A washing drone's centre frame is two aluminium plates with electronics between them. Four of these parts hold the plates apart near the middle. They also carry the corners of a service cover under the lower plate.

- Gap between the plates: 50 mm.
- Upper plate 1.5 mm thick, lower plate 2 mm, cover 3 mm. All have 3.4 mm holes on the part's axis.
- The cover comes off in service while the upper plate stays on. The part must then stay in place.
- Room: 16 mm diameter round the axis; an opening in the lower plate begins just beyond.
- Load: the clamping of its own screws, and light handling.
- Damp air, vibration.
- 800 a year.

The holes suit M3, so this is a round pillar, 50 mm long, with an M3 thread in each end. Two separate threads matter here: when the cover's screw comes out from below, the upper one still holds the pillar. The pillar is round and could turn with the cover's screw, which would undo the upper one. So the upper screw is set with medium threadlocker and tightened before the cover goes on.

Each thread is 8 mm long. An M3 x 8 from above reaches 6.5 mm into it through the 1.5 mm plate. From below, an M3 x 12 passes 5 mm of cover and plate and reaches 7 mm. Both exceed two diameters, which is ample in aluminium.

A diameter of 7 mm leaves 2 mm of wall round the thread and stays well clear of the opening. It is bright 6061 bar, faced to length and drilled and tapped from both ends on the lathe. The faced length is the only size that needs care, since it sets the plates parallel.

The model, in CadQuery:

```python
"""Spacer."""

import cadquery as cq

PLATE_GAP = 50
SPACER_D = 7
COARSE = {2.5: 0.45, 3: 0.5, 4: 0.7, 5: 0.8, 6: 1, 8: 1.25}


def tapped(body, face, d, length):
    """A tapped hole from its mouth inward, with its thread's size and length; depth is the tap drill's."""
    depth = length + 3 * COARSE[d]
    return (
        body.faces(face)
        .workplane(origin=(0, 0, 0))
        .cboreHole(round(d - COARSE[d], 1), d, length, depth)
    )


spacer = cq.Workplane("XY").circle(SPACER_D / 2).extrude(PLATE_GAP)
for face in ("<Z", ">Z"):
    spacer = tapped(spacer, face, 3, 8)

result = spacer
```
